Holds a drone's motor and controller on the end of its arm. Datum: the rotor axis where it crosses the tube's axis; x runs outward.

- Arm tube: 40 mm carbon, ending at x = 35. A 21 mm wide notch in its top, from x = 15.5 to the end, lets the cables out. It has 4.1 mm holes in both sides at x = -8 and 10, which set the rotor upright.
- Controller above: flat underside between two skirts, 57 mm apart, that hang 3 mm below it. M3 threads at x = ±23.5, y = ±23. It is fitted before the tube.
- Cables rise from the tube into the controller at x = 26, through a 20 mm way.
- Lamp cap: its shoulder meets this part at x = 52, and a 39.7 mm spigot enters 16 mm. It has M3 threads in both sides at x = 41. A tab hangs below it from x = 46 outward.
- Loads: 139 N of lift, and 5.2 N m about the rotor axis.
- Outdoors, wet. 4,000 a year.

A tube grip, a flat seat and screw lugs can all lie in one cross-section, and 4,000 pieces of 98 mm use nearly 400 m of it. That pays for an extrusion die, so I saw the clamp from its own 6063-T6 profile.

- The ring is 45 mm outside with a 40.1 mm bore. A 2 mm slit and three M3 screws close it on the carbon without a point load. The screw at x = 22 lies under the tube's notch, where the open carbon bends inward easily, so it is only nipped up; the other two do the gripping.
- M4 threads in its sides take set screws that enter the tube's holes, so the pod cannot turn even if the grip slips.
- Bare aluminium corrodes against wet carbon, and nothing else here parts the two. So I have the clamp anodised after machining, 15 µm thick. The set screws touch the carbon too, so the threads aren't masked: they are tapped 0.03 mm over size for the coat, and the set screws go in with thread locker to keep the water out.
- The top flange is 54 mm wide and 3.5 mm thick. Its four screws go in from below, through 6.5 mm driver ways that break into the ring's sides.
- The lugs are milled away beyond x = 31, clear of the lamp's tab.
- The foot hangs from both lugs, and the profile is extruded with its ring closed. A 2 mm saw then slits foot, lugs and ring in one cut from below, 16 mm deep, so the foot doesn't bridge the slit. With the foot on one lug only, the die would need a 2 mm blade, 11 mm deep, for the slit, and a 1.5 mm one round the corner above the foot. Nor could the slit be sawn later, as the foot would lie in the saw's way.

The part in FreeCAD (millimetres):

```python
"""Motor clamp, anodised after machining."""

import math
import FreeCAD as App
import Part
from FreeCAD import Vector

TUBE_D = 40
CLEAR = {2.5: 2.9, 3: 3.4, 4: 4.5, 5: 5.5}                    # clearance holes
CLAMP_X, CLAMP_R, CLAMP_TOP, CLAMP_FLANGE = (-46, 52), 22.5, 22.5, (27, 3.5)
CLAMP_SLIT, PINCH_Y, PINCH_Z, PINCH_UNDER, PINCH_X, PINCH_CHAMFER = 2, 7, -27.5, -31, (-36, -7, 22), 4
FOOT_X, FOOT_Y, FOOT_Z, FOOT_CHAMFER = (-30, 31), 18, (-36, -32.5), 2.5
FOOT_NOTCHES, FOOT_NOTCH_D = [(x, side * (FOOT_Y + 0.5)) for x in (-13.5, 13.5) for side in (1, -1)], 8
POD_SCREWS = [(x, y) for x in (-23.5, 23.5) for y in (-23, 23)]
ACCESS_D = 6.5
KEY_X = (-8, 10)
CAP_SCREW_X = 41
SINK_D = 6.9
CABLE_X, CABLE_HOLE = 26, 20                                  # it passes the XT60 plug


def both_sides(half):
    """An outline from its half at x > 0."""
    return half + [(-x, y) for x, y in reversed(half)]


def rod(d, start, end):
    """A round of diameter d from start to end."""
    way = Vector(*end) - Vector(*start)
    return Part.makeCylinder(d / 2, way.Length, Vector(*start), way)


def block(x0, x1, y0, y1, z0, z1):
    return Part.makeBox(abs(x1 - x0), abs(y1 - y0), abs(z1 - z0), Vector(min(x0, x1), min(y0, y1), min(z0, z1)))


def clamp_section():
    """The section (y, z): ring, top flange, two pinch lugs and a foot under both."""
    half, thick = CLAMP_FLANGE
    bore = TUBE_D / 2 + 0.05
    slit = CLAMP_SLIT / 2  # one saw cut from below, through foot, lugs and ring
    bore_z = -math.sqrt(bore**2 - slit**2)
    lug_z = -math.sqrt(CLAMP_R**2 - PINCH_Y**2)

    # where the flange's slanted side leaves the ring
    y0, z0 = 17, 14
    dy, dz = 19.5 - y0, CLAMP_TOP - thick - z0
    a, b, c = dy**2 + dz**2, 2 * (y0 * dy + z0 * dz), y0**2 + z0**2 - CLAMP_R**2
    t = (-b + math.sqrt(b**2 - 4 * a * c)) / (2 * a)
    flange_y, flange_z = y0 + t * dy, z0 + t * dz

    def point(y, z):
        return Vector(CLAMP_X[0], y, z)

    lug = [(slit, bore_z), (slit, FOOT_Z[0]), (FOOT_Y, FOOT_Z[0]), (FOOT_Y, FOOT_Z[1]), (PINCH_Y, FOOT_Z[1]), (PINCH_Y, lug_z)]
    flange = both_sides([(flange_y, flange_z), (19.5, CLAMP_TOP - thick), (half, CLAMP_TOP - thick), (half, CLAMP_TOP)])

    edges = Part.makePolygon([point(y, z) for y, z in lug]).Edges
    edges.append(Part.Arc(point(PINCH_Y, lug_z), point(CLAMP_R, 0), point(flange_y, flange_z)).toShape())
    edges += Part.makePolygon([point(y, z) for y, z in flange]).Edges
    edges.append(Part.Arc(point(-flange_y, flange_z), point(-CLAMP_R, 0), point(-PINCH_Y, lug_z)).toShape())
    edges += Part.makePolygon([point(-y, z) for y, z in reversed(lug)]).Edges
    edges.append(Part.Arc(point(-slit, bore_z), point(0, bore), point(slit, bore_z)).toShape())
    return Part.Face(Part.Wire(edges))


clamp = clamp_section().extrude(Vector(CLAMP_X[1] - CLAMP_X[0], 0, 0))
clamp = clamp.cut([
    block(CLAMP_X[0] - 1, FOOT_X[0], -20, 20, PINCH_UNDER, -50),
    block(FOOT_X[1], CLAMP_X[1] + 1, -20, 20, -CLAMP_R, -50),
]).removeSplitter()

# the foot's upright corners
corners = [
    e for e in clamp.Edges
    if abs(e.CenterOfMass.z - sum(FOOT_Z) / 2) < 0.01
    and abs(abs(e.CenterOfMass.y) - FOOT_Y) < 0.01
    and e.BoundBox.XLength < 0.01
]
clamp = clamp.makeChamfer(FOOT_CHAMFER, corners)
clamp = clamp.cut([rod(FOOT_NOTCH_D, (x, y, FOOT_Z[0]), (x, y, FOOT_Z[1])) for x, y in FOOT_NOTCHES]).removeSplitter()

# the lugs' lower edges at the end of the clamp
lug_ends = [
    e for e in clamp.Edges
    if abs(e.CenterOfMass.x - CLAMP_X[0]) < 0.01 and abs(e.CenterOfMass.z - PINCH_UNDER) < 0.01
]
clamp = clamp.makeChamfer(PINCH_CHAMFER, lug_ends)

for x, y in POD_SCREWS:  # the driver's way to each flange screw breaks through the ring's side
    clamp = clamp.cut(rod(ACCESS_D, (x, y, -CLAMP_R), (x, y, CLAMP_TOP - CLAMP_FLANGE[1])))
    clamp = clamp.cut(rod(CLEAR[3], (x, y, 0), (x, y, CLAMP_TOP)))
clamp = clamp.cut(rod(CABLE_HOLE, (CABLE_X, 0, 0), (CABLE_X, 0, CLAMP_TOP)))
for x in KEY_X:  # M4, for the key screws
    clamp = clamp.cut(rod(4, (x, -CLAMP_R - 1, 0), (x, CLAMP_R + 1, 0)))
for x in PINCH_X:  # M3 in the far lug
    clamp = clamp.cut(rod(CLEAR[3], (x, PINCH_Y, PINCH_Z), (x, 0, PINCH_Z)))
    clamp = clamp.cut(rod(3, (x, 0, PINCH_Z), (x, -PINCH_Y, PINCH_Z)))
for side in (1, -1):  # countersunk for the lamp cap's screws
    depth = (SINK_D - CLEAR[3]) / 2
    clamp = clamp.cut(rod(CLEAR[3], (CAP_SCREW_X, 0, 0), (CAP_SCREW_X, side * CLAMP_R, 0)))
    # the sink runs on 1 mm past the ring
    clamp = clamp.cut(Part.makeCone(CLEAR[3] / 2, SINK_D / 2 + 1, depth + 1, Vector(CAP_SCREW_X, side * (CLAMP_R - depth), 0), Vector(0, side, 0)))

result = clamp.removeSplitter()
Part.show(result)
```
